At the top of a servo's gear train, two fixed 1.5 mm steel pins end in a glass-filled nylon cover, and each needs a hard socket there; that makes 60,000 a year. The cover offers a 3.0 mm hole, 1.2 mm deep with a 0.1 mm chamfer at its mouth, in a 5.2 mm boss. Measured from the boss face, the pin reaches 1.0 mm into the hole, the last 0.15 mm of it chamfered, and a gear's steel end face turns 0.4 mm away, with 0.2 mm of float that must be taken up before it touches the nylon. The pin pushes sideways with up to 100 N, and the cover is lowered onto both pins unseen.

Bare, the pin would bear over 0.75 mm between the two chamfers, and press on the nylon with 100/(1.5 × 0.75) = 89 MPa. A bush with a 3.03 mm body, 1.1 mm long, bears over 0.7 mm, since its last 0.3 mm tapers to enter the hole and the chamfer at the mouth takes 0.1 mm, and spreads the same force to 100/(3.03 × 0.7) = 47 MPa.

I turn it from C360 brass rod, which cuts quickly at this size and runs well against the steel gear. The body is knurled and pressed into the 3.0 mm hole.

A flange 3.8 mm across and 0.2 mm thick sets the depth and serves as the gear's thrust face, leaving exactly the 0.2 mm of float.

The bore is reamed to 1.52 mm for an easy fit on the pin. Its mouth is countersunk by 0.3 mm a side, so the pin finds its way in while the cover hides it.

The model, in FreeCAD:

```python
"""Pin bush, drawn flange up with the boss face at z = 0. In the servo it sits the other way up."""

import FreeCAD as App
import Part
from FreeCAD import Vector

LEAD_IN = 0.3
BREAK = 0.1
PIN_BORE = 1.52
BUSH_D = 3.03
BUSH_FLANGE_D = 3.8
BUSH_FLANGE = 0.2
COVER_BUSH = {"body": 1.1, "bore": PIN_BORE, "lead_in": LEAD_IN}


def half_section(*points):
    """A turned piece's section from (radius, z) points, ready to revolve about Z."""
    corners = [Vector(r, 0, z) for r, z in points]
    return Part.Face(Part.makePolygon(corners + corners[:1]))


def bush_outside(bush):
    """A bush's outside as (radius, z), from the end of its body up."""
    body, flange = BUSH_D / 2, BUSH_FLANGE_D / 2
    return [(body - BREAK, -bush["body"]), (body, LEAD_IN - bush["body"]), (body, 0), (flange, 0), (flange, BUSH_FLANGE)]


bush = COVER_BUSH

bore = bush["bore"] / 2
section = half_section(
    (bore, -bush["body"]),
    *bush_outside(bush),
    (bore + bush["lead_in"], BUSH_FLANGE),
    (bore, BUSH_FLANGE - bush["lead_in"]),
)

result = section.revolve(Vector(0, 0, 0), Vector(0, 0, 1), 360)
Part.show(result)
```
